A toy quadcopter of 70 g hangs from four rotors. This part is the rotor that turns anticlockwise seen from above. Heights count from the motor's front face.

- Shaft: plain, 1 mm in diameter, its end at 7 mm. The part goes on by hand, must not slip at 2.2 mN m, and comes off again for replacement.
- Below it: the motor's housing, 10.6 mm across, reaches up to 1.1 mm.
- Around it: a guard of 39.5 mm inner radius.
- Top no higher than 13 mm.
- Thrust: 0.17 N at hover near 11,400 rpm, 0.29 N at 14,800 rpm.
- It strikes walls and floors, and should bend rather than break.
- Two fly and one is packed as a spare: 300,000 a year.

Polypropylene bends in a strike and springs back, and moulding gives the twisted blades at no extra work.

I use three blades on a 64 mm circle, which leaves over 7 mm to the guard. Seen from above, the blade is widest, 9 mm, at 11 mm radius. There the blade falls 3.6 mm to its trailing edge, a pitch of about 22°; near the tip it is 16°. Thickness, measured upright, is 0.85 mm in the middle and 0.6 mm at the edges.

At 14,800 rpm a 0.15 g blade pulls on its root with about 6 N. Over some 2.3 mm² that is 3 MPa, and thrust adds about 6 MPa of bending, well within PP.

A round press-fit bore would stretch the slim hub. Mine is a 0.91 mm square: the shaft crushes the four flats, and the corners take up the material. It grips over about 4.5 mm, above a cone that leads the shaft in. The hub ends 0.9 mm above the motor's housing.

The part in CadQuery (millimetres):

```python
"""Propeller CCW. z = 0 is the top of its hub, 10.6 above the motor's front face; TURRET_TOP, MOTOR_FACE and PROP_TOP count from a level 6.4 below that face."""

import cadquery as cq

WALL = 1.0
TURRET_TOP = 7.5
SHAFT_D = 1
SHAFT_L = 7
MOTOR_FACE = TURRET_TOP - WALL - 0.1
PROP_R, PROP_TOP, HUB_D, HUB_L, BLADES = 32, 17, 3.6, 8.6, 3
PROP_BORE = 0.91  # square, for a 1 mm shaft
BLADE_LEAD = 1.4  # the straight leading edge lies this far ahead of the shaft
BLADE = [(0.8, 2.6, 0.9), (3, 3.6, 1.5), (11, 9, 3.6), (PROP_R - 1.2, 6.2, 1.8), (PROP_R - 0.2, 4, 1.15)]  # radius, width, fall to the trailing edge
BLADE_T, BLADE_EDGE, BLADE_CAMBER = 0.85, 0.6, 0.04


def blade_line(width, fall, rise=0.0, bulge=0.0):
    """Leading edge, middle and trailing edge of a blade's section, as (y, z)."""
    top = -0.6 + rise
    return [(BLADE_LEAD, top), (BLADE_LEAD - width / 2, top - fall / 2 + BLADE_CAMBER * width + bulge), (BLADE_LEAD - width, top - fall)]


propeller = (
    cq.Workplane("XZ")
    .polyline([(0, 0), (HUB_D / 2 + 0.1, 0), (HUB_D / 2 - 0.05, -HUB_L), (0, -HUB_L)])
    .close()
    .revolve(360, (0, 0, 0), (0, 1, 0))
    .faces(">Z")
    .edges()
    .fillet(0.5)
)

sections = []
for r, width, fall in BLADE:
    upper, lower = (blade_line(width, fall, way * BLADE_EDGE / 2, way * (BLADE_T - BLADE_EDGE) / 2) for way in (1, -1))
    section = (
        cq.Workplane("YZ", origin=(r, 0, 0))
        .moveTo(*upper[0])
        .threePointArc(upper[1], upper[2])
        .lineTo(*lower[2])
        .threePointArc(lower[1], lower[0])
        .close()
    )
    sections.append(section.val())
blade = cq.Workplane(obj=cq.Solid.makeLoft(sections, True))
for i in range(BLADES):
    propeller = propeller.union(blade.rotate((0, 0, 0), (0, 0, 1), i * 360 / BLADES))

# Square bore with a lead-in: the shaft crushes the four flats into the corners, and doesn't stretch the hub
bore = (
    cq.Workplane("XY", origin=(0, 0, -HUB_L))
    .rect(PROP_BORE, PROP_BORE)
    .extrude(MOTOR_FACE + SHAFT_L - PROP_TOP + HUB_L)
)
lead_in = cq.Workplane(obj=cq.Solid.makeCone(SHAFT_D / 2 + 0.3, 0.3, 0.5, pnt=cq.Vector(0, 0, -HUB_L)))

result = propeller.cut(bore).cut(lead_in)
```
